We need the removable end of a conveyor drum that turns at 30 rpm round a standing shaft. Measure from the shell's end face. The shell is 127 mm outside and 121 mm inside, and an O-ring 117 × 2.5 seals against that bore. A 6206 bearing (62 × 16) starts 11 mm in, with a 2 mm bore circlip behind it. A 30 × 47 × 7 lip seal sits from 6 mm inside to 1 mm outside. A standing disc, 54 mm across, covers the seal from 5.5 mm outward. A loose ring of 90 mm bore lies 13 mm in, with six M6 threads on a 106 mm circle and oil passages midway between them; the M8 × 1 oil port belongs there. The bearing carries 890 N, and the inside reaches 1.25 bar. The outside is foamed and hosed nightly, with no coating allowed. Fitters must be able to lever the part off. 1,000 a year.

The flange must carry bearing and seal, yet slide out of the shell for service. Uncoated and hosed, it is 304, turned from bar with bearing seat and spigot in one chucking.

The 120.92 mm spigot slips into the bore with 0.08 mm of play. Its groove squeezes the O-ring from 2.5 to 2 mm. A 4 mm rim stops on the shell's end. Pressure pushes with 0.125 MPa × 11,500 mm² = 1.4 kN, or 240 N for each of six screws in 6.6 mm holes.

A 5 mm rib stops the bearing from inside and the seal from outside, so the seal can be changed with the flange in place. The hub is 72 mm across: it passes the loose ring and leaves 3.5 mm of wall round the circlip groove. The oil port is tapped between two screws. A 56 mm recess clears the disc by 1 mm all round. Two opposite notches under the rim, 1.5 mm deep, take a lever.

The model, in CadQuery:

```python
"""Bolted flange."""

from math import cos, radians, sin
import cadquery as cq

LIGHT_PRESS = 0.02
SLIP = 0.04
EDGE = 0.5
CLEAR = {4: 4.5, 5: 5.5, 6: 6.6}  # clearance holes
BEARING_CLIP = (65, 2.15, 2, -5.5, 9)
SHELL_D = 127
SEAT_D = 121
RIM_T, BOSS_D, BOSS_H, RECESS_D = 4, 92, 4, 56
RECESS_Z, HUB_D, HUB_Z = 4, 72, -32
BOLTED_L = 10
CORD_GROOVE_D = 117
CORD_GROOVE_W = 3.15
CORD_Z = -4.5
BOLT_R = 53
BOLTS = 6
FLANGE_SCREW = 6
PRY_D, PRY_R, PRY_DEPTH, PRY_ANGLES = 12, 67, 1.5, (30, 210)  # notches to lever the bolted flange off
PLUG_D = 8
PLUG_ANGLE = 90
BEARING_D = 62
BEARING_W = 16
BEARING_Z = -27
SEAL_D = 47
SEAL_Z = -6
RIB_BORE = 44


def polar(r, angle):
    return r * cos(radians(angle)), r * sin(radians(angle))


def circle_of(r, angles):
    return [polar(r, a) for a in angles]


BEARING_SEAT = BEARING_D - LIGHT_PRESS
BEARING_FACE = BEARING_Z + BEARING_W
SPIGOT_D = SEAT_D - 2 * SLIP
BOLT_ANGLES = range(0, 360, 360 // BOLTS)


def outline(z, *steps, inside=False):
    """A turned outline as (radius, z) points: steps of (diameter, end[, chamfer]) from z on, with each standing edge chamfered."""
    out, beyond = (-1, 1000) if inside else (1, 0)
    sizes, points = [beyond, *(step[0] for step in steps), beyond], []
    for before, after, (d, end, *edge) in zip(sizes, sizes[2:], steps):
        edge, = edge or [EDGE]
        first, last = (min(edge, max(out * (d - other) / 2, 0)) for other in (before, after))
        points += [(d / 2 - out * first, z), (d / 2, z + edge * (first > 0)), (d / 2, end - edge * (last > 0)), (d / 2 - out * last, end)]
        z = end
    return list(dict.fromkeys((round(r, 4), round(z, 4)) for r, z in points))


FLANGE_FACE = (SHELL_D, RIM_T), (BOSS_D, RIM_T + BOSS_H, BOSS_H)
BOLTED_FLANGE_OUT = outline(HUB_Z, (HUB_D, -BOLTED_L), (SPIGOT_D, 0), *FLANGE_FACE)
FLANGE_IN = outline(HUB_Z, (BEARING_SEAT, BEARING_FACE), (RIB_BORE, SEAL_Z, 0), (SEAL_D, RECESS_Z), (RECESS_D, RIM_T + BOSS_H, 0.3), inside=True)


def turned(outside, inside):
    """Revolves the section between two outlines."""
    return cq.Workplane("XZ").polyline([*outside, *reversed(inside)]).close().revolve(360, (0, 0), (0, 1))


def groove(inner_d, outer_d, middle, width):
    return cq.Workplane("XY", origin=(0, 0, middle - width / 2)).circle(outer_d / 2).circle(inner_d / 2).extrude(width)


def clip_groove(clip, face, way):
    """The groove of a circlip that bears on the face at z from above (1) or below (-1)."""
    floor, width, _, radial, _ = clip
    return groove(*sorted((floor, floor + 2 * radial)), face + way * width / 2, width)


def holes(places, d, z, depth):
    """Holes from the face at z; a negative depth goes down."""
    return cq.Workplane("XY", origin=(0, 0, z)).pushPoints(places).circle(d / 2).extrude(depth)


result = (
    turned(BOLTED_FLANGE_OUT, FLANGE_IN)
    .cut(groove(CORD_GROOVE_D, SHELL_D, CORD_Z, CORD_GROOVE_W))
    .cut(clip_groove(BEARING_CLIP, BEARING_Z, -1))
    .cut(holes(circle_of(BOLT_R, BOLT_ANGLES), CLEAR[FLANGE_SCREW], RIM_T, -RIM_T - BOLTED_L))
    .cut(holes([polar(BOLT_R, PLUG_ANGLE)], PLUG_D, RIM_T, -RIM_T - BOLTED_L))
    .cut(holes(circle_of(PRY_R, PRY_ANGLES), PRY_D, 0, PRY_DEPTH))
)
```
